Two powder-coated round tubes, each 25 mm outside, cross and turn on an M8 bolt through both. Something has to sit between them on that bolt so that they don't scrape each other's paint as a stand is folded.

- Datum: the bolt's axis, with an 8 mm plain shank.
- The tubes swing between about 4° and 127° to each other.
- Keep them 2 to 4 mm apart; much more, and the second tube would reach the bolt's thread.
- The bolt is clamped only to a light drag, and turning must stay smooth without grease.
- Nothing should stick out beyond the tubes' width.
- Wet dust and paint mist.
- 40,000 a year.

This is a plain ring, injection moulded in PA6, which slides on paint without grease and doesn't rust.

It is 3 mm thick, in the middle of the 2 to 4 mm allowed. The 8.5 mm bore turns freely on the 8 mm shank, and the 25 mm outside diameter matches the tubes, so nothing sticks out beyond them.

Both faces are flat. A hollow face would fit one tube, but hollows on both sides would lock the tubes to each other, so at least one face has to be flat to turn on. A useful hollow on the other would take a thicker ring, which has to be lined up with its tube at assembly, and the flat face would still bear only along a line. The price is that each tube bears only along a line, which is acceptable under a light clamp.

The sides have 1° of draft, and the edges of one face are rounded to 0.6 mm.

The model, in FreeCAD:

```python
"""Spacer."""

import math

import FreeCAD as App
import Part
from FreeCAD import Vector

TUBE_D = 25
BOLT_HOLE = 8.5  # for M8
SPACER_T = 3
DRAFT = 1
CORNER_R = 0.6

draft_offset = SPACER_T * math.tan(math.radians(DRAFT))

bolt_hole = Part.makeCone(BOLT_HOLE / 2, BOLT_HOLE / 2 + draft_offset, SPACER_T)

spacer = Part.makeCone(TUBE_D / 2, TUBE_D / 2 - draft_offset, SPACER_T).cut(bolt_hole)
top_edges = [e for e in spacer.Edges if e.BoundBox.ZMin > SPACER_T - 0.01]
spacer = spacer.makeFillet(CORNER_R, top_edges)

result = spacer
Part.show(result)
```
